Design the pivot on which the head of a welding positioner tilts by hand, one at each side, 1,200 a year. It sits fast in the head's 12 mm cheek, which has an M16 x 1.5 thread right through and an 8 mm locknut behind it, and turns in a fixed upright with a 20 mm reamed hole; measured outward from the cheek's outer face, the upright lies from 2 to 12 mm, then come a 3 mm washer and up to 1 mm of shim rings, 28 mm across, which set 0.2 to 0.7 mm of end play. At worst the upright loads it with 5 kN across and a clamp lever pulls it with 5.9 kN along its axis, in grinding dust, and the lever's arm sweeps past 45 mm from the cheek.

The pivot must be tight in the cheek yet never squeeze the upright, so it is a shoulder bolt. The shoulder is 16 mm long: 2 of gap, 10 of upright, 3 of washer and 1 for shims. It seats on the cheek, and at 19.9 mm it has 0.1 mm of play in the upright.

The thread is 21 mm long, enough for the cheek, the locknut and 1 mm over. A 13.7 mm undercut, 3 mm long, lets the shoulder seat flat. It is also the weakest section. Its far end lies 10 mm from the upright's middle, so bending gives 5,000 x 10 / 252 = 198 MPa and the pull adds 5,900 / 147 = 40. Normalised C45 of this thickness yields at about 305.

I turn it from 30 mm hexagon bar, which leaves a head for the spanner and covers the 28 mm shims. The head is 13 mm high and ends 29 mm from the cheek, under the lever. Journal and thread are turned in one chucking, so they run true.

The model, in CadQuery:

```python
"""Pivot bolt. z = 0 is the underside of its head and +z points outward; the cheek's outer face lies at z = -16."""

import math

import cadquery as cq

UPRIGHT_T, UPRIGHT_Y = 10, 82
PIN_D = 20
PIVOT_PLAY = 0.1
PIVOT_AF, PIVOT_HEAD, PIVOT_WASHER = 30, 13, 3
PIVOT_M = 16
PIVOT_THREAD = 21
PIVOT_NECK = (13.7, 3)
SHIM_ROOM = 1
HEAD_Y = 80
PIVOT_SHANK = SHIM_ROOM + PIVOT_WASHER + UPRIGHT_T + UPRIGHT_Y - HEAD_Y
PIVOT_R = (PIN_D - PIVOT_PLAY) / 2
PIVOT_END = -PIVOT_SHANK - PIVOT_THREAD
PIVOT_STEM = [(PIVOT_M / 2 - 1.2, PIVOT_END), (PIVOT_M / 2, PIVOT_END + 1.2), (PIVOT_M / 2, -PIVOT_SHANK), (PIVOT_R, -PIVOT_SHANK), (PIVOT_R, 0), (0.6 * PIVOT_AF, 0)]
PIVOT_TOP = [(PIVOT_AF / 2 - 0.5, PIVOT_HEAD), (0.6 * PIVOT_AF, PIVOT_HEAD - 2)]


def turned(*profile):
    return cq.Workplane("XZ").polyline(profile).close().revolve(360, (0, 0), (0, 1))


def relief(m, neck, z):
    """The room of a thread's undercut."""
    return cq.Workplane("XY", origin=(0, 0, z)).circle((m + 1) / 2).circle(neck[0] / 2).extrude(neck[1])


bolt = (
    cq.Workplane("XY")
    .polygon(6, PIVOT_AF / math.cos(math.pi / 6))
    .extrude(PIVOT_SHANK + PIVOT_THREAD, both=True)
    .intersect(turned((0, PIVOT_END), *PIVOT_STEM, *PIVOT_TOP[::-1], (0, PIVOT_HEAD)))
    .cut(relief(PIVOT_M, PIVOT_NECK, -PIVOT_SHANK - PIVOT_NECK[1]))
)

result = bolt
```
